Background: a 234 mm drum rises, sinks and turns in the roof of a clean-room robot. The hole in the roof is 240 mm wide. A ring in two halves must narrow the gap, so that the fan below draws air in quickly all round, and must come off with the arm in place.

Requirements for one half, from the drum's axis:
1. Never touch the drum, which moves at up to 500 mm/s.
2. The roof is 1.5 mm sheet in two covers, which meet along the line y = 0. M4 threads lie under it at (±5, 131) and (±5, -131).
3. The arm passes 20 mm above the roof; nothing may catch on the ring.
4. It carries no load but its own weight. It is in plain sight, and is wiped with alcohol.
5. 200 halves a year.

The gap sets the bore: 238 mm leaves 2 mm round the drum. At 278 mm outside, the ring covers the edge of the roof's hole by 19 mm and has room for the screws.

It is milled from 6 mm aluminium plate and clear anodised, which suits a wiped surface. The M4 heads lie in counterbores 4 mm deep, flush with the top and well under the arm. The outer upper edge has a 0.8 mm chamfer.

The ring is split along x = 0, across the seam of the covers. Each half so bridges the seam, and its two screws clamp one cover each. The screws lie 5 mm from the split, where they hold the ends down. Each half stops 0.1 mm short of the middle, so the two never bind. Both are the same piece, turned by 180 degrees.

The part in CadQuery (millimetres):

```python
"""Ring half."""

import cadquery as cq


def grid(dx, dy, x=0.0, y=0.0):
    """The corners of a rectangle; two points if one side is 0."""
    return list(dict.fromkeys((x + i * dx / 2, y + j * dy / 2) for i in (-1, 1) for j in (-1, 1)))


CLEARANCE = {2.5: 2.9, 3: 3.4, 4: 4.5, 5: 5.5, 6: 6.6, 8: 9}  # ISO 273 medium
COUNTERBORE = {2.5: 5.5, 3: 6.5, 4: 8, 5: 10, 6: 11, 8: 14}
EDGE = 0.8
SEAM = 0.2
RING_OD, RING_ID, RING_T, RING_SCREWS = 278, 238, 6, grid(10, 262)

part = (
    cq.Workplane("XY")
    .circle(RING_OD / 2)
    .extrude(RING_T)
    .faces(">Z")
    .edges()
    .chamfer(EDGE)
    .faces(">Z")
    .workplane(origin=(0, 0, RING_T))
    .hole(RING_ID)
    .faces(">Z")
    .workplane(origin=(0, 0, RING_T))
    .pushPoints([p for p in RING_SCREWS if p[0] > 0])
    .cboreHole(CLEARANCE[4], COUNTERBORE[4], 4)
)

other_half = (
    cq.Workplane("XY")
    .box(RING_OD, 2 * RING_OD, RING_T, centered=(False, True, False))
    .translate((SEAM / 2 - RING_OD, 0, 0))
)

result = part.cut(other_half)
```
